A drone's 20-litre spray tank is filled through a neck with a screw cap. A seal between the two must stop liquid slopping out in flight.

- The neck's top is a flat ring, 82 mm inside and 94 mm outside, on a moulded tank that is not perfectly flat.
- A filter basket hangs in the neck. Its flange, 87 mm across and 1.4 mm thick, lies on the same ring.
- With the cap closed, 2 mm remain between the neck's top and the cap's floor.
- Beside its floor the cap is 101 mm wide inside; below that it narrows to 95.8 mm. The seal must stay in the cap when it comes off.
- The cap is closed by hand, many times a day, with pesticide or fertiliser on the seal.
- 600 a year.

Hand force has to close this joint on an uneven neck, so the seal must be soft. I choose closed-cell EPDM foam, which gives way easily and does not soak up liquid. It is cut from 3 mm sheet on a steel-rule die. In the 2 mm gap it is squeezed by a third, which leaves it something to follow the neck's waves with.

The outside is 100 mm. That goes into the cap's 101 mm recess and is 4.2 mm wider than the bore below, so the ring is folded in by hand and stays there. The inside is 88 mm, which clears the basket's flange by 0.5 mm all round; lying on the flange, it would be pinched there and loose elsewhere. Between 88 and 94 mm the foam bears on the neck, a sealing band 3 mm wide.

The part in FreeCAD (millimetres):

```python
"""Filler gasket."""

import FreeCAD as App
import Part
from FreeCAD import Vector

NECK_D = 100
GASKET_T = 3
GASKET_W = 6

outer = Part.makeCylinder(NECK_D / 2, GASKET_T)
inner = Part.makeCylinder(NECK_D / 2 - GASKET_W, GASKET_T)

result = outer.cut(inner)
Part.show(result)
```
